Four of these carry a sprung glass pane inside an oven door; 8,000 a year.

- Datum: the sheet face that the part seats on; distances run toward the pane.
- An M6 weld stud stands 9 mm out of that face. Its plain neck, 5.3 across, ends 1 mm out.
- The pane's carrier is 3 thick. Its openings are 9 to 9.5 wide, some lengthened to 11 or 13. Its near face rests at 15.8. It must be free to slide, and stop hard at 13.8 and 16.8.
- A coil spring round the part, 16 outside and 13 inside, pushes the carrier away from the sheet: 35 N at 12.8 long, 45 N at most.
- The far stop is a 16 x 1.2 washer under an M4 x 8 screw.
- The part also carries up to 22 N of the pane's weight, crosswise.
- It is tightened to 4 N m with a socket, before the spring goes on.
- Room: 20 across. Up to 150 °C.

One part has to be spring seat, guide and both stops, so a stepped rod turned from hexagon bar suits it. Free-cutting stainless 303 needs no plating.

From the sheet outward:

- A collar, 16 across flats and 3 high, takes the socket and seats the spring: 15.8 - 3 = 12.8 long, as asked.
- A 12 mm body guides the spring with 0.5 a side. Its shoulder at 13.8 is wider than the carrier's openings, 9.5 at most across their narrow way, and forms the near stop.
- An 8 mm end, at least 0.5 clear a side, carries the carrier. It ends at 19.8, so the washer stops a 3 mm carrier at 16.8.

The foot is tapped M6, 10.5 deep, and countersunk to 9 mm, which clears the stud's neck. The far end is tapped M4, 7.5 deep, for the 6.8 mm of screw beyond its washer. The two bores meet.

The part in OpenSCAD (millimetres):

```openscad
// Spring rod. Screws onto a stud on the door's skin, and seats and guides a spring. Its shoulder stops the carrier one way, and a washer screwed on its end the other

$fn = 96;
eps = 0.01;

FASCIA_D = 65;
SHEET = 1;
M4 = [4, 0.7];
M6 = [6, 1];
RIM_Y = -26;
GASKET_NOSE = 6;
DOOR_T = 1.2;
DOOR_Y = -FASCIA_D;
SKIN_Y = DOOR_Y + DOOR_T;
GLASS_T = 12;
GLASS_Y = RIM_Y - GASKET_NOSE - GLASS_T;  // its front face
EDGE_PAD = 1.5;
CARRIER_T = 1.5;
STRIP_Y = GLASS_Y - EDGE_PAD - CARRIER_T;
ROD_D = 8;
ROD_BODY = 12;
ROD_HEX = 16;  // across flats
ROD_COLLAR = 3;
ROD_EDGE = 0.3;
ROD_SINK = 9;
// depths: M6 for the stud, M4 for the stop washer's screw
ROD_FOOT_TAP = 10.5;
ROD_FOOT_DRILL = 12;
ROD_END_TAP = 7.5;
// the glass's travel toward the door's skin, and away from it
FLOAT_IN = 2;
FLOAT_OUT = 1;
ROD_Y = SKIN_Y + SHEET;
ROD_END_Y = STRIP_Y + 2 * CARRIER_T + FLOAT_OUT;

shoulder = STRIP_Y - FLOAT_IN - ROD_Y;
end = ROD_END_Y - ROD_Y;
stud = M6[0] / 2;
stud_drill = (M6[0] - M6[1]) / 2;
screw = M4[0] / 2;

// A cylinder on z = 0 with its top edge chamfered.
module shaft(d, top) {
    rotate_extrude()
        polygon([[0, 0], [d / 2, 0], [d / 2, top - ROD_EDGE], [d / 2 - ROD_EDGE, top], [0, top]]);
}

// The bore: countersink, stud thread, drill point and screw thread.
module bore() {
    rotate_extrude()
        polygon([
            [0, -eps], [ROD_SINK / 2, -eps], [ROD_SINK / 2, 0],
            [stud, ROD_SINK / 2 - stud], [stud, ROD_FOOT_TAP],
            [stud_drill, ROD_FOOT_TAP], [stud_drill, ROD_FOOT_DRILL],
            [screw, end - ROD_END_TAP], [screw, end + eps], [0, end + eps]
        ]);
}

module rod() {
    difference() {
        union() {
            linear_extrude(ROD_COLLAR)
                circle(r = ROD_HEX / 2 / cos(30), $fn = 6);
            shaft(ROD_BODY, shoulder);
            shaft(ROD_D, end);
        }
        bore();
    }
}

rod();
```
